- Two foam beams of a quadcopter's landing cross meet at 90°. Each inner corner needs a part that bridges the glued joint; four corners, one craft a year.
- The beam faces are flat, 50 mm high and made of two glued layers, with the seam 25 mm above the ground.
- Battery leads leave some faces up to 10 mm above the ground. The frame plate lies 50 mm above it. A cord crosses each face 93 mm from the corner.
- At one corner a cable tie, 4.8 mm wide and 1.2 mm thick, comes down between brace and foam, turns under the brace and goes up to the frame. It lifts with 3 N at most.
- The foam dents easily, so loads must be spread.

Foam wants a large glued area and little weight. The brace is an angle of 1 mm ABS with 70 mm legs, 21 mm high, laser-cut and bent hot over a form. The legs stop short of the cord.

Set 13 mm above the ground, it clears the leads by 3 mm and covers the seam, with 12 mm on the lower layer and 9 mm on the upper. One part then ties the four foam pieces that meet at that corner.

The bend is 10 mm inside and 11 mm outside. A sharp bend would sit tight in the corner and leave no way for the tie. This one leaves 0.414 × 11 = 4.6 mm behind it, and the tie needs 3.6 mm: half its width plus its thickness.

About 1,200 mm² of glue on each leg takes the 3 N easily. The lower tips are rounded to 16 mm. Such thin sheet holds the joint closed but adds little strength against a hard sideways blow.

The part in CadQuery (millimetres):

```python
"""Corner brace. The origin is in the foam's corner at the brace's lower edge, 13 mm above the ground."""

import cadquery as cq

BRACE_T = 1
BRACE_R = 10
BRACE_LEG = 70
BRACE_H = 21
BRACE_TIP_R = 16

bend = BRACE_R + BRACE_T

brace = (
    cq.Workplane("XY")
    .moveTo(bend, 0)
    .lineTo(BRACE_LEG, 0)
    .lineTo(BRACE_LEG, BRACE_T)
    .lineTo(bend, BRACE_T)
    .tangentArcPoint((BRACE_T, bend), relative=False)
    .lineTo(BRACE_T, BRACE_LEG)
    .lineTo(0, BRACE_LEG)
    .lineTo(0, bend)
    .tangentArcPoint((bend, 0), relative=False)
    .close()
    .extrude(BRACE_H)
    .edges("<Z and (>X or >Y)")
    .fillet(BRACE_TIP_R)
)

result = brace
```
